In a servo motor's front shield, a bearing with a 22 mm outer ring must be kept on its shoulder when the shaft is pushed inward with 39.2 N. From the shield's back face as datum, the ring stands 0.2 mm proud, or as little as 0.08 mm with its width tolerance; the face reaches out to 35 mm across and has three M2 threads on a 27.4 mm circle at 90°, 210° and 330°, with pockets between them that reach out to 31.5 mm across. The turning inner ring is 13.8 mm across and the shaft's collar 12 mm, the winding starts 3.5 mm behind the face and screw heads take 1.6 mm of that, and 50,000 pieces are needed a year.

A rigid plate would either rock on a proud ring or miss a narrow one, so this one is a spring: a flat ring of hard spring steel, 32 mm across and 0.76 mm thick, stamped from strip.

Its 19 mm bore reaches over the bearing's outer ring and stays 2.6 mm clear of the inner one all round. The screws sit between the ring and the plate's rim, so tightening them dishes the plate until the rim lands on the shield. A disc spring of 32 by 19 mm, pushed at its rim and bore, would press with about 130 N at 0.2 mm and 51 N at 0.08 mm. Here the screws pull only 3 mm outside the ring's edge, so the same dishing takes more force: about 340 N and 135 N if the plate dished evenly, and some 230 N and 90 N with just three screws to pull it. Even the lowest of these is above the 39.2 N push.

Plate and screw heads together take 2.4 mm, which leaves about 1 mm to the winding. Holes of 2.3 mm give the M2 screws their play.

CAD program (build123d, mm):

```python
"""Bearing retainer. Drawn flat, into the outer ring that it presses on: its screws dish it by the nip, until its rim bears on the shield."""

import math
from build123d import *

SMALL_CLEAR = 2.3
RELIEF_D = 19
RETAINER_D, RETAINER_T, RETAINER_PCD = 32, 0.76, 27.4  # 22 gauge spring strip
RETAINER_ANGLES = [90, 210, 330]


def polar(radius, angle):
    return radius * math.cos(math.radians(angle)), radius * math.sin(math.radians(angle))


def level(z):
    return Plane.XY.offset(z)


def discs(z, diameter, centres=((0, 0),), bore=0):
    with BuildSketch(level(z)) as sketch:
        with Locations(*centres):
            Circle(diameter / 2)
            if bore:
                Circle(bore / 2, mode=Mode.SUBTRACT)
    return sketch.sketch


with BuildPart() as plate:
    extrude(discs(0, RETAINER_D, bore=RELIEF_D), RETAINER_T)
    extrude(discs(0, SMALL_CLEAR, [polar(RETAINER_PCD / 2, a) for a in RETAINER_ANGLES]), RETAINER_T, mode=Mode.SUBTRACT)

result = plate.part
```
